Where a brace meets a leg of an aircraft's landing gear, two clamp halves join the tubes, and this is one of them. Both tubes are 18 mm in diameter with their axes in the parting plane; from the leg's axis, the brace runs along x and starts at x = 12, and the leg leans 13.9° from square to it. A hard landing pulls the brace away from the leg with about 200 N; two 3.5 mm tapping screws at (22, ±14) enter through this half and bite in the other, and no tube may be drilled. Mud, stones and spray hit the joint, and 600 of this hand are needed a year.

The half must grip two tubes that meet at an odd angle, and its partner has the opposite hand. I print it in PA12 powder: at 600 a year of each hand it needs no moulds, and the skewed bores need no special setting.

The leg's shell is 24 mm in diameter and 34 mm long, a 3 mm wall. The brace's is 23 mm and grips 26 mm of the tube. Both bores are exactly 18 mm, and the parting face stands 0.5 mm back from the tubes' axes. The halves therefore never close on each other, and the screws' force goes into the tubes.

The screws sit in ears 4.5 mm thick, beside the brace and close to the leg, with 3.9 mm clearance holes and flat seats for the heads. Grip is by friction alone, so 200 N of pull should be tested with wet, muddy tubes.

The part in CadQuery (millimetres):

```python
"""Left tee half."""

import math
import cadquery as cq

ROTOR_R = 875  # the six motors stand on a regular hexagon
CORNER_HEADING = 69  # the corner arms against the x axis
CORNER_REACH = 424  # fold face to motor axis
ROOT_BOLTS = (10, 56)
ROOT_BOLT_Y = 25
SHORT_ROOT = (305, 236)  # inner end to fold face, and to the end of the taper
SKID_D = 18
SKID_X = 243
SKID_Y = 208
KNEE_Z = 312
TEE_D, TEE_L, TEE_REACH, TEE_GAP, TEE_EAR, BRACE_START = 24, 34, 38, 1, 5, 12
TEE_SCREWS = [(22, -14), (22, 14)]
TEE_CLEAR = 3.9

POD = cq.Location(
    (ROTOR_R * math.cos(math.radians(60)), ROTOR_R * math.sin(math.radians(60)), 0),
    (0, 0, 1),
    CORNER_HEADING,
)
ROOT = POD * cq.Location((-CORNER_REACH - SHORT_ROOT[0], 0, 0))
# each leg stands between two of a corner root's bolts
LEG_X, LEG_Y, _ = (ROOT * cq.Location((sum(ROOT_BOLTS) / 2, ROOT_BOLT_Y, 0))).toTuple()[0]
LEG = cq.Vector(SKID_X - LEG_X, SKID_Y - LEG_Y, SKID_D / 2 - KNEE_Z).normalized()
TEE_SKEW = math.degrees(math.asin(LEG.x))


def leg(d, length):
    """A cylinder along the skewed leg, centred on the origin."""
    return (
        cq.Workplane("XZ")
        .circle(d / 2)
        .extrude(length / 2, both=True)
        .rotate((0, 0, 0), (0, 0, 1), TEE_SKEW)
    )


brace = cq.Workplane("YZ").circle((TEE_D - 1) / 2).extrude(TEE_REACH)
screw_x, screw_y = TEE_SCREWS[1]
ears = (
    cq.Workplane("XY")
    .center(screw_x, 0)
    .slot2D(2 * screw_y + 9, 9, 90)
    .extrude(TEE_EAR)
)
web = cq.Workplane("XY").box(
    screw_x, 2 * (screw_y - 1), TEE_EAR, centered=(False, True, False)
)
upper = (
    cq.Workplane("XY")
    .workplane(offset=TEE_GAP / 2)
    .box(4 * TEE_REACH, 4 * TEE_REACH, TEE_D, centered=(True, True, False))
)

brace_bore = (
    cq.Workplane("YZ")
    .workplane(offset=BRACE_START)
    .circle(SKID_D / 2)
    .extrude(TEE_REACH - BRACE_START)
)
screw_heads = (
    cq.Workplane("XY")
    .workplane(offset=TEE_EAR)
    .pushPoints(TEE_SCREWS)
    .circle(7.5 / 2)
    .extrude(TEE_D - TEE_EAR)
)
screw_holes = (
    cq.Workplane("XY")
    .pushPoints(TEE_SCREWS)
    .circle(TEE_CLEAR / 2)
    .extrude(TEE_EAR)
)

result = (
    leg(TEE_D, TEE_L)
    .union(brace)
    .union(ears)
    .union(web)
    .intersect(upper)
    .cut(leg(SKID_D, 2 * TEE_L))
    .cut(brace_bore)
    .cut(screw_heads)
    .cut(screw_holes)
)
```
